- Holds the depth camera in the nose of an indoor robot, so that it sees both the floor ahead and table tops.
- Base: a steel plate with two M4 threads, 40 mm apart across the robot. Datum: midway between them, on the plate's top.
- Camera: 90 g, 90 mm wide, 25 mm high and 25 mm deep, with two M3 threads in its back, 45 mm apart at mid-height.
- The middle of the camera's back belongs 11.8 mm ahead of the datum and 84 mm above it, with the camera looking up by 20 degrees.
- A USB plug, 7 mm wide, leaves the camera's back 38 mm to the right of its middle.
- The robot crosses door sills; the view must not shift.
- 200 a year.

One strip of 2.28 mm DC01, laser-cut and bent twice, gives foot, wall and leaning seat. The wall rises 67 mm, then the sheet leans back by 20 degrees, so the camera's angle is made by the press brake and needs no adjustment.

The seat reaches 18 mm below the camera's screws and 10 mm above. The camera's lower edge is 12.5 mm below them, so it sits on flat sheet, clear of the bend. At 64 mm wide the strip holds both screws, 45 mm apart, and ends 2.5 mm short of the USB plug.

The 28 mm foot points backward, with two 4.5 mm holes 18 mm behind the wall's front face, where a key reaches them from above. The camera's holes are 3.4 mm, and its screws go in from behind. The strip's free corners are rounded by 2.5 mm.

The part in CadQuery (millimetres):

```python
"""Depth camera bracket. Its seat leans back, so that the camera sees table tops as well as the floor.
x runs forward, y to the left and z up. The origin is on the base plate's top at the wall's front face, 18 mm ahead of the brief's datum.
DEPTH_Z and FLOOR_Z are places on the robot; only the height of DEPTH_Z over FLOOR_Z, 84 mm, shapes the part."""

import math

import cadquery as cq
from cadquery.selectors import NearestToPointSelector

BRACKET_T = 2.28
CLEAR = {3: 3.4, 4: 4.5, 5: 5.5, 6: 6.6, 8: 9}  # clearance holes for metric screws
FLOOR_Z = 44
DEPTH_Z = 128
DEPTH_TILT = 20
DEPTH_APART = 45
DEPTH_BRACKET_W, DEPTH_BRACKET_FOOT, DEPTH_BRACKET_SEAT, DEPTH_BRACKET_HOLES = 64, 28, (18, 10), [(-18, -20), (-18, 20)]  # the seat reaches so far below and above the screws

tilt = math.radians(DEPTH_TILT)
sin, cos = math.sin(tilt), math.cos(tilt)
below, above = DEPTH_BRACKET_SEAT

# x and z of the camera's screws and of the seat's two ends, on the sheet's front
camera = (-below * sin, DEPTH_Z - FLOOR_Z)
knee = (0, camera[1] - below * cos)
tip = (camera[0] - above * sin, camera[1] + above * cos)

# the same bends on the sheet's back
heel_back = (-BRACKET_T, BRACKET_T)
knee_back = (-BRACKET_T, knee[1] - BRACKET_T * math.tan(tilt / 2))

bracket = (
    cq.Workplane("XZ")
    .polyline([
        (-DEPTH_BRACKET_FOOT, 0),
        (0, 0),
        knee,
        tip,
        (tip[0] - BRACKET_T * cos, tip[1] - BRACKET_T * sin),
        knee_back,
        heel_back,
        (-DEPTH_BRACKET_FOOT, BRACKET_T),
    ])
    .close()
    .extrude(DEPTH_BRACKET_W / 2, both=True)
)

# bends with an inside radius of one thickness
for (x, z), radius in [
    (heel_back, BRACKET_T),
    ((0, 0), 2 * BRACKET_T),
    (knee_back, BRACKET_T),
    (knee, 2 * BRACKET_T),
]:
    bracket = bracket.edges(NearestToPointSelector((x, 0, z))).fillet(radius)

# round corners
bracket = (
    bracket.edges()
    .filter(lambda e: e.geomType() == "LINE" and abs(e.Length() - BRACKET_T) < 0.001)
    .fillet(2.5)
)

foot_holes = (
    cq.Workplane("XY")
    .pushPoints(DEPTH_BRACKET_HOLES)
    .circle(CLEAR[4] / 2)
    .extrude(2 * BRACKET_T, both=True)
)
camera_holes = (
    cq.Workplane(cq.Plane(origin=(camera[0], 0, camera[1]), xDir=(0, 1, 0), normal=(cos, 0, sin)))
    .rarray(DEPTH_APART, 1, 2, 1)
    .circle(CLEAR[3] / 2)
    .extrude(2 * BRACKET_T, both=True)
)

result = bracket.cut(foot_holes).cut(camera_holes)
```
